A robot arm's turntable runs on a thrust bearing on top of its fixed base. We need the fixed piece round that bearing, which also carries the home switch and ends the rotation. Use the base's top as z 0 and the turntable axis as centre.

- Bearing: 70 mm outside diameter, standing on z 0.
- Turntable: underside at z 6.5, with a groove from radius 40 to 51, roof at z 10.5, 330° long and centred on +x. Rotation must end at ±153°.
- Stop load: 5 N m of drive torque; also the stretched arm, about 0.3 kg m², coasting in at 60°/s.
- Switch: 12.8 × 6.5 × 5.8 mm, lying flat on the piece at (0, −67.7), with two M2 screws 6.5 mm apart. Its wire goes down at (14, −69).
- Base: M3 inserts at radius 71.5, at 20°, 160°, 230° and 310°; 4 mm spring pins at 195° and 345°.
- A belt guard of 80 mm outer radius stands on top and shares screws and pins.
- 40 a year.

A flat disc does all of this: 160 mm across to match the guard, and 5 mm thick, which leaves 1.5 mm under the turntable. The 71 mm bore clears the thrust bearing by 0.5 mm all round. It is printed flat in PETG.

The stop is a lug that rises 4.5 mm into the turntable's groove. The groove spans 330° and the travel is 306°, so the lug covers the remaining 24°. It reaches from radius 41 to 50, with 1 mm of play on each side and above. At 5 N m it sees 5 / 0.0455 = 110 N. Its root is about 19 × 9 mm, so the shear is only 0.6 MPa. An arm that coasts in hits harder: it brings 0.5 × 0.3 × 1.05² = 0.17 J. If arm and stop together give by about 0.5 mm at the lug, the force peaks near 2 × 0.17 / 0.0005 = 680 N. That is 4 MPa, which printed PETG still bears across its layers.

The switch screws go into brass inserts, because M2 threads in plastic would soon strip. The wire hole is 6 mm wide with a large chamfer on top. Pin holes are 4.2 mm wide. The free end of a 4 mm spring pin stands at about 4.4 mm or more, so the ring is tapped on and the pins grip it too. A small notch in the rim marks zero.

CAD program (build123d, mm):

```python
"""Base ring. The fixed disc on the base: it surrounds the thrust bearing and carries the home switch and the stop.

The base's top, z 0 in the brief, lies at z 64 here.
"""

import math
from typing import NamedTuple
from build123d import *

PLAY = 0.3
LEAD = 0.5
TICK_W, TICK_DEEP = 1, 0.6  # zero marks


class Switch(NamedTuple):
    length: float
    height: float
    thick: float
    below: float  # mounting holes above the foot
    holes: float
    hole: float
    hinge: tuple
    lever: tuple  # length, width
    terminals: tuple
    terminal: tuple  # length, width


class Bearing(NamedTuple):
    bore: float
    outside: float
    wide: float

    @property
    def inner(self):  # over the inner ring
        return round(self.bore + 0.32 * (self.outside - self.bore), 1)

    @property
    def lip(self):  # a shoulder with this bore touches the outer ring only
        return round(self.outside - 0.28 * (self.outside - self.bore), 1)


SWITCH = Switch(19.8, 10.2, 6.4, 2.9, 9.5, 2.35, (-8.6, 7.6), (16, 3.6), (-8, 0.8, 8), (6.4, 3.2))
SMALL_SWITCH = Switch(12.8, 6.5, 5.8, 1.5, 6.5, 2, (-5.4, 5.3), (10.8, 3.2), (-5.08, 0, 5.08), (3.5, 1.2))
THRUST = Bearing(50, 70, 14)
DOWEL = 4
LONG_DOWEL_L = 12
CLEAR = {2: 2.4, 2.5: 2.9, 3: 3.4, 4: 4.5, 5: 5.5, 6: 6.6}
BASE_R = 80
BASE_H = 64
RING_T = 5
GUARD_LUG_H = 5
RING_SCREW_R = 71.5
RING_TOP = BASE_H + RING_T
BASE_SWITCH_R = 67.7
WIRE_HOLE_AT = (14, -69)
STOP_LUG_ARC = 24
STOP_LUG_R = (41, 50)
STOP_LUG_H = 4.5
UP = (Align.CENTER, Align.CENTER, Align.MIN)
DOWN = (Align.CENTER, Align.CENTER, Align.MAX)
SIDES = (-1, 1)  # left, right


def polar(r, angle, z=0):
    return Vector(r * math.cos(math.radians(angle)), r * math.sin(math.radians(angle)), z)


GROUND = Location()
RING_DOWELS = [Pos(polar(RING_SCREW_R, a, BASE_H - 4)) for a in (195, 345)]
BASE_SWITCH = Pos(0, -BASE_SWITCH_R, RING_TOP + SMALL_SWITCH.thick / 2)


def switch_holes(place, switch=SWITCH, z=0):
    return [place * Pos(s * switch.holes / 2, 0, z) for s in SIDES]


class Screws(NamedTuple):
    """Like screws: their heads bear at the seats, their shanks point to -z, and their inserts begin at grip."""

    name: str
    frame: Location
    seats: list
    kind: str
    d: float
    length: float
    grip: float
    insert: float = 0

    @property
    def mouths(self):
        return [s * Pos(0, 0, -self.grip) for s in self.seats]


CAP = "ISO4762"
SUNK = "ISO10642"
M3_INSERT = 5.7
RING_SCREWS = Screws("Ring", GROUND, [Pos(polar(RING_SCREW_R, a, RING_TOP + GUARD_LUG_H)) for a in (20, 160, 230, 310)], CAP, 3, 16, GUARD_LUG_H + RING_T, M3_INSERT)
SWITCH_SCREWS = Screws("Switch", GROUND, switch_holes(BASE_SWITCH, SMALL_SWITCH, SMALL_SWITCH.thick / 2), CAP, 2, 10, SMALL_SWITCH.thick, 4)


def sink(places, d, depth, lead=0):
    """Flat-bottomed holes along -z of each place, with a lead-in."""
    with Locations(*places):
        Cylinder(d / 2, depth, align=DOWN, mode=Mode.SUBTRACT)
        if lead:
            Cone(d / 2, d / 2 + lead, lead, align=DOWN, mode=Mode.SUBTRACT)


def screw_holes(screws, recess=0, room=40, seats=None):
    """Clearance holes, with a countersink or with a recess above the seat."""
    with Locations(*(seats or screws.seats)):
        Cylinder(CLEAR[screws.d] / 2, screws.grip, align=DOWN, mode=Mode.SUBTRACT)
        if screws.kind == SUNK:
            Cone(screws.d / 2, screws.d * 1.12, screws.d * 0.62, align=DOWN, mode=Mode.SUBTRACT)
        if recess:
            Cylinder(recess / 2, room, align=UP, mode=Mode.SUBTRACT)


def insert_holes(screws, pointed=False):
    """Holes for brass heat-set inserts, deeper than insert and screw; a pointed one prints mouth down without support."""
    d, depth = screws.d + 1, max(screws.insert, screws.length - screws.grip) + 1.5
    sink(screws.mouths, d, depth)
    if pointed:
        with Locations(*(m * Pos(0, 0, -depth) for m in screws.mouths)):
            Cone(0.3, d / 2, d / 2, align=DOWN, mode=Mode.SUBTRACT)


def dowel_holes(places, length, play=0):
    with Locations(*(p * Pos(0, 0, length / 2) for p in places)):
        Cylinder((DOWEL + play) / 2, length + 2 * PLAY * (play > 0), mode=Mode.SUBTRACT)


def block(x, y, z, mode=Mode.SUBTRACT, at=(GROUND,)):
    """A box between the given limits."""
    with Locations(*(p * Pos(sum(x) / 2, sum(y) / 2, sum(z) / 2) for p in at)):
        Box(abs(x[1] - x[0]), abs(y[1] - y[0]), abs(z[1] - z[0]), mode=mode)


def around(half):
    return -half, half


def zero_mark(z0, z1):
    block(around(TICK_W / 2), (-BASE_R - 1, TICK_DEEP - BASE_R), (z0, z1))


def sector(r, z, arc, mode=Mode.SUBTRACT):
    """Part of a ring between the given limits, with its middle on +x."""
    with BuildSketch(Plane(Rot(0, 0, -arc / 2) * Plane.XZ.location)) as section:
        Polygon((r[0], z[0]), (r[1], z[0]), (r[1], z[1]), (r[0], z[1]), align=None)
    revolve(section.sketch, axis=Axis.Z, revolution_arc=arc, mode=mode)


with BuildPart() as ring:
    with Locations((0, 0, BASE_H)):
        Cylinder(BASE_R, RING_T, align=UP)
    sink([Pos(0, 0, RING_TOP)], THRUST.outside + 1, RING_T, LEAD)
    sector(STOP_LUG_R, (RING_TOP, RING_TOP + STOP_LUG_H), STOP_LUG_ARC, Mode.ADD)  # the stop's lug
    screw_holes(RING_SCREWS)
    insert_holes(SWITCH_SCREWS)
    dowel_holes(RING_DOWELS, LONG_DOWEL_L, 0.2)
    sink([Pos(*WIRE_HOLE_AT, RING_TOP)], 6, RING_T, 2)
    zero_mark(BASE_H, RING_TOP)

result = ring.part
```
